A cassette nest tips through 80° on two fixed 6 mm steel pins, and a bush on each pin carries it. The bush sits in a 10 mm bore in an aluminium arm, against a shoulder with an 8 mm hole. From that shoulder to the fixed trunnion's end face, out of which the pin stands, is 5.5 mm; 0.1 mm of this must stay as end play. A stop beside the pin works with two faces at once, so the hinge needs about 0.1 mm of play on diameter to let both bear. The load reaches 300 N when the stop is hit. There may be no grease and no metal dust, in vacuum at 15 to 60 °C. At two per product, 300 are needed a year.

Dry running in vacuum points to PEEK, in a static-dissipative grade. At 300 a year it is turned from rod, and the bore is reamed.

The pressure is low: 300 N on 6 x 5.4 mm is 9 MPa, and the nest tips slowly. That allows a plain sleeve.

The outside is 10.04 mm, so it presses into the arm and can't creep. The bore is made at 6.14 mm, because pressing closes it by about 0.04 mm. That leaves 6.1 mm in place, and so the 0.1 mm of play that the stop needs; a bore made at 6.1 mm would keep only 0.06 mm. It has to be gauged in place and reamed again if it is tight. The length of 5.4 mm fills the space but for the 0.1 mm of end play, so the bush's end face also locates the nest sideways and keeps arm and trunnion from rubbing. The wall is 1.95 mm, thick enough to turn and press without going oval. The outer edges have 0.3 mm chamfers to start it in the bore.

The model, in OpenSCAD:

```openscad
// Hinge bush.

$fn = 96;

HINGE_PIN_D = 6;
HINGE_BUSH_D = 10;
BUSH_FIT = 0.04;
HINGE_BUSH_BORE = HINGE_PIN_D + 0.1 + BUSH_FIT;  // pressing closes it by about the fit
HINGE_BUSH_L = 5.4;

// Revolves a ring up from z = 0 and chamfers both ends.
module turned(d, length, bore, edge = 0.4) {
    rotate_extrude()
        polygon([
            [bore / 2, 0],
            [d / 2 - edge, 0],
            [d / 2, edge],
            [d / 2, length - edge],
            [d / 2 - edge, length],
            [bore / 2, length]
        ]);
}

turned(HINGE_BUSH_D + BUSH_FIT, HINGE_BUSH_L, bore = HINGE_BUSH_BORE, edge = 0.3);
```
